Please design the support that holds a heater's hot perforated drum above the plate that ties its legs. There are three per heater, 60,000 a year.

Datum: the axis of an M4 screw that comes up from below, and the flat on which the part stands. The heater's axis is 82 mm away. The drum's floor is 25.5 mm above the flat. It is a ring, flat between radii of 66.5 and 95.8 mm about the heater's axis, and the part is joined to its underside before the drum is fitted.

Once the drum is on, nobody can reach the screw from above. The drum and the reflector on it weigh 1.4 kg, so each support carries about 5 N. The drum may reach 450 °C, and little of that heat should pass down.

Stainless steel 304 stands the heat, and a Z-shaped strip spans the 25.5 mm with two bends. It is 1.5 mm thick and 18 mm wide, made in a progressive die, spot-welded to the drum's floor and blackened with it.

The Z steps sideways round the ring. Pointing outward, its top would end 108.5 mm from the heater's axis, beyond the ring. Placed this way, its top stays between radii of about 74 and 95 mm, on the flat.

The foot is 16 mm long, with a 5 mm hole that seats an M4 weld nut. The screw is then driven from below with nothing to hold above. The top is a 14 mm flat for the welds.

Heat has only the strip's 18 × 1.5 = 27 mm² to pass through, and 5 N is a light load for it.

The model, in CadQuery:

```python
"""Emitter bracket. A Z that carries the drum's floor above the plate that ties the legs; its screw is at the origin."""

import cadquery as cq

M4_NUT_HOLE = 5
TOP_Z = 1743
TOP_T = 1
EMITTER_Z = 1770
STILT_W, STILT_T, STILT_FOOT, STILT_TOP = 18, 1.5, 16, 14  # the emitter brackets
CLIP_T = 0.5

t = STILT_T
height = EMITTER_Z - TOP_Z - TOP_T - CLIP_T
foot_end = STILT_FOOT / 2
web = foot_end + t  # the web's near face
top_start = web + 2 * t
tip = top_start + STILT_TOP

# The side view, with bends of inside radius t
bracket = (
    cq.Workplane("YZ")
    .moveTo(-STILT_FOOT / 2, 0)
    .lineTo(foot_end, 0)
    .tangentArcPoint((web + t, 2 * t), relative=False)
    .lineTo(web + t, height - 2 * t)
    .tangentArcPoint((top_start, height - t), relative=False)
    .lineTo(tip, height - t)
    .lineTo(tip, height)
    .lineTo(top_start, height)
    .tangentArcPoint((web, height - 2 * t), relative=False)
    .lineTo(web, 2 * t)
    .tangentArcPoint((foot_end, t), relative=False)
    .lineTo(-STILT_FOOT / 2, t)
    .close()
    .extrude(STILT_W / 2, both=True)
)

# The outer corners of the foot and the top
bracket = bracket.edges("|Z").edges("<Y or >Y").fillet(2)

bracket = bracket.cut(cq.Workplane("XY").circle(M4_NUT_HOLE / 2).extrude(t))

result = bracket
```
